A submersible's box-shaped tail fairing, welded from 5 mm aluminium, meets a rounder fairing ahead of it, and on each side an open corner is left that must be closed against the flow, 2.2 kPa at 4 knots. From the hull's axis the tail's side wall has its inner face at 875 mm, its top has its underside at a height of 1195 mm and its lower edge is at 890 mm, while the walkway ahead ends 500 mm from the centre. A bundle of hoses, up to 150 mm thick and centred 610 mm out and 950 mm up, runs through this corner and stays in place when the tail is lifted off. Two a year, in sea water.

The corner is flat and lightly loaded: 2.2 kPa on 0.12 m² is less than 300 N. A plate cut from the same 5 mm 5052-H32 as the tail is enough, and it welds to wall and top along two edges, which also keeps the box square.

It measures 395 × 305 mm. The inner edge is at 480 mm, so it reaches 20 mm in behind the walkway and leaves no slot there.

The hoses decide the rest. A 200 mm hole is centred on the bundle, but the plate ends 60 mm below that centre, so the hole breaks out through the lower edge in a mouth 160 mm wide. The tail can then be lowered over the hoses, or lifted off, without a single one being undone. With a closed hole each would have to be threaded through.

The model, in CadQuery:

```python
"""Tail cheek."""

import cadquery as cq

AXIS_Z = 1730
DECK_W = 1000
WAYS = [((610, 950), 200), ((250, 1025), 170)]  # cable ways through floats and frames
TAIL_W = 1760
TAIL_Z = 2925
TAIL_DEEP = 305
TAIL_T = 5


low = TAIL_Z - TAIL_DEEP - AXIS_Z
x0 = DECK_W / 2 - 20
x1 = TAIL_W / 2 - TAIL_T

way = cq.Workplane("XY").pushPoints([WAYS[0][0]]).circle(WAYS[0][1] / 2).extrude(TAIL_T)
cheek = (
    cq.Workplane("XY")
    .center((x0 + x1) / 2, low + TAIL_DEEP / 2)
    .rect(x1 - x0, TAIL_DEEP)
    .extrude(TAIL_T)
    .cut(way)
)

result = cheek
```
